We need a stiffener for the joint between the base and the foot of a sheet folding machine, one at each end, 200 a year.

A short post, 50 mm wide, stands on the base and carries the foot arm, which is a tube 50 mm wide with 4 mm walls. Measure from the post's rear face (y = 0, positive to the rear) and the base's top (z = 0). The base continues behind the post to y = 28, but its rear edge is rounded at 10 mm, so its top is flat only to y = 18. The arm's underside is at z = 75. On top of the arm stands the machine's hollow upright. Its rear wall is at y = 45 to 51, so it has nothing under it but the arm.

Post and stiffener together pass up to 19.6 kN of pull and 13.5 kN of pressure between base and arm. Scale and dust are normal there.

The upright's rear wall stands 45 mm behind the post. Without a prop its load would have to bend the arm's 4 mm wall, so this plate fills the corner between post, base and arm.

It is a flat four-sided plate, 10 mm thick, laser-cut from S235 and welded in the middle of the 50 mm width. The front edge is 75 mm high and lies along the post. The top edge is 75 mm long, which takes it 24 mm past the upright's rear wall. The foot is only 25 mm long because the base ends 28 mm behind the post. Its last 7 mm stand over the base's rounded edge, where a gap opens to 2.9 mm; the weld must fill it. A straight sloping edge joins the two.

The foot is the smallest section. Only the part on the base's flat top counts, 18 x 10 = 180 mm². If the plate took half of the pull, that would be 9,800 / 180 = 54 MPa, against a yield of 235 MPa. It is painted with the frame.

The part in CadQuery (millimetres):

```python
"""Post gusset. Stands behind the base post, under the foot arm."""

import cadquery as cq

FOOT = 50
ARM_Z = 175
BASE_TOP = 75
BASE_POST_H = ARM_Z - FOOT / 2 - BASE_TOP
POST_GUSSET_FOOT = 25
POST_GUSSET_TOP = 75
GUSSET_T = 10

result = (
    cq.Workplane("YZ")
    .polyline([(0, 0), (POST_GUSSET_FOOT, 0), (POST_GUSSET_TOP, BASE_POST_H), (0, BASE_POST_H)])
    .close()
    .extrude(GUSSET_T / 2, both=True)
)
```
